A vertical arm moves 700 mm at 1 m/s and carries a gripper at its lower end, where a sprue resists with 100 N toward the rear, 80 mm below that end. Heights count from the lower end: two rail carriages hold the arm from behind at 720 and 790 mm, each with M4 threads on 26 × 26 mm; an air cylinder, 27 mm across, lies inside from 53 to 826 mm, with front ports at 64 and 815 mm for throttles 15 mm over corners. Plugs inside hold gripper and cylinder with M5 side screws at 34 and 833 mm; a stop flange on the near side and a lock catch on the far side take M4 screws on 16 × 26 mm about 726 and 75 mm, and the lock's 8 mm pin reaches 2 mm into the far side from 102 to 117 mm. M3 screws go into threads in the front wall: two 14 mm apart at 187 mm for a hose bracket, and two 38 mm apart at 720 mm for an exhaust valve. Two more, through the near wall at 220 and 246 mm, 9 mm behind its middle, hold a saddle that steadies the cylinder. One, countersunk in the middle of each 16 × 26 mm pattern, holds a nut plate inside for the M4 screws. Yearly need: 200.

Stock box section, 50 × 35 × 3 mm in aluminium 6063, has a 29 mm inside width that takes the 27 mm cylinder with 1 mm to spare on each side. Sawn to 840 mm, it weighs about 1.1 kg before milling, which keeps the stops at 1 m/s mild.

The worst section is at the lower carriage's screws. 100 N on a 787 mm lever gives 79 N·m there, or about 20 MPa with the holes taken off, far below yield. Stiffness counts more: the tip bends about 3 mm under the pull, windows included.

The carriage screws sit inside on the rear wall, so the front wall has 7.5 mm holes to pass their heads. A 16 mm hole admits the upper throttle, and the lowest of three 28 mm wide windows admits the lower one. A slot in the far wall, 10 mm wide, gives the lock pin its 2 mm of depth. All of it is milled and drilled after sawing.

The part in CadQuery (millimetres):

```python
"""Arm tube. z = 0 is its lower end, but the heights in the constants count from 350 mm below it; the front looks to -X and the near side to -Y."""

import cadquery as cq


def four(u, v):
    """The corners of a centred rectangular pattern."""
    return [(a * u / 2, b * v / 2) for a in (-1, 1) for b in (-1, 1)]


def pair(u):
    return (-u / 2, u / 2)


CLEAR = {3: 3.4, 4: 4.5, 5: 5.5, 6: 6.6, 8: 9}
COUNTERSINK = 2.24  # head diameter per thread diameter, ISO 10642
CARRIAGE_HOLES = 26
Y_CARRIAGES = (1070, 1140)
LOCK_Z = 452
LOCK_PIN = 8
TUBE_T, TUBE_W, TUBE_WALL, TUBE_R, TUBE_Z = 35, 50, 3, 1, (350, 1190)
WINDOW_W, WINDOWS = 28, ((392, 519), (575, 668), (715, 815))
ARM_HEAD_H, ARM_HEAD_SCREWS = 14, pair(16)
ARM_HEAD_Z = TUBE_Z[1] - ARM_HEAD_H / 2
SADDLE_Z = 583
SADDLE_X = 9
SADDLE_SCREWS = pair(26)
NUT_PLATE_HOLES = four(16, 26)
STRIKER_SEAT = 1076
CATCH_SEAT = 425
STRIKER_SCREWS = [(x, STRIKER_SEAT + z) for x, z in NUT_PLATE_HOLES]
CATCH_SCREWS = [(CATCH_SEAT + z, x) for x, z in NUT_PLATE_HOLES]  # (z, x), as on the far side's plane
CATCH_SLOT = 15
# the front's points are (z, y)
HOSE_BRACKET_SCREWS = [(537, y) for y in pair(14)]
QUICK_SCREWS = [(1070, y) for y in pair(38)]
PORT_INSET = 11
GRIPPER_SCREW_Z = 384

Y_CARRIAGE_SCREWS = [(middle + z, y) for middle in Y_CARRIAGES for y, z in four(CARRIAGE_HOLES, CARRIAGE_HOLES)]
Y_NOSE_Z = TUBE_Z[1] - ARM_HEAD_H
GRIPPER_SCREW_X = 6

# the faces' planes, with heights counted as in the constants
front = cq.Workplane("ZY", origin=(-TUBE_T / 2, 0, -TUBE_Z[0]))
near = cq.Workplane("XZ", origin=(0, -TUBE_W / 2, -TUBE_Z[0]))
far = cq.Workplane("ZX", origin=(0, TUBE_W / 2, -TUBE_Z[0]))

length = TUBE_Z[1] - TUBE_Z[0]
tube = (
    cq.Workplane("XY")
    .rect(TUBE_T, TUBE_W)
    .extrude(length)
    .edges("|Z")
    .fillet(TUBE_R)
    .cut(cq.Workplane("XY").rect(TUBE_T - 2 * TUBE_WALL, TUBE_W - 2 * TUBE_WALL).extrude(length))
)

for low, top in WINDOWS:
    window = (
        cq.Workplane("YZ", origin=(-TUBE_T / 2, 0, (low + top) / 2 - TUBE_Z[0]))
        .rect(WINDOW_W, top - low)
        .extrude(TUBE_WALL)
        .edges("|X")
        .fillet(4.5)
    )
    tube = tube.cut(window)

tube = (
    tube.copyWorkplane(front)
    .pushPoints(Y_CARRIAGE_SCREWS)
    .hole(CLEAR[4], TUBE_T)
    .pushPoints(Y_CARRIAGE_SCREWS)
    .hole(7.5, TUBE_WALL)  # the carriages' screws go in through these
    .pushPoints([(Y_NOSE_Z - PORT_INSET, 0)])
    .hole(16, TUBE_WALL)
    .pushPoints(HOSE_BRACKET_SCREWS + QUICK_SCREWS)
    .hole(3, TUBE_WALL)
)

tube = (
    tube.copyWorkplane(near)
    .pushPoints([(x, ARM_HEAD_Z) for x in ARM_HEAD_SCREWS] + [(GRIPPER_SCREW_X, GRIPPER_SCREW_Z)])
    .hole(CLEAR[5], TUBE_W)  # through both sides
    .pushPoints([(SADDLE_X, SADDLE_Z + z) for z in SADDLE_SCREWS])
    .hole(CLEAR[3], TUBE_WALL)
    .pushPoints(STRIKER_SCREWS)
    .hole(CLEAR[4], TUBE_WALL)
    .pushPoints([(0, STRIKER_SEAT)])
    .cskHole(CLEAR[3], COUNTERSINK * 3, 90, TUBE_WALL)
)

tube = (
    tube.copyWorkplane(far)
    .pushPoints(CATCH_SCREWS)
    .hole(CLEAR[4], TUBE_WALL)
    .pushPoints([(CATCH_SEAT, 0)])
    .cskHole(CLEAR[3], COUNTERSINK * 3, 90, TUBE_WALL)
    .pushPoints([(LOCK_Z + CATCH_SLOT / 2, 0)])  # behind the catch's slot
    .slot2D(CATCH_SLOT + LOCK_PIN + 2, LOCK_PIN + 2)
    .cutBlind(-TUBE_WALL)
)

result = tube
```
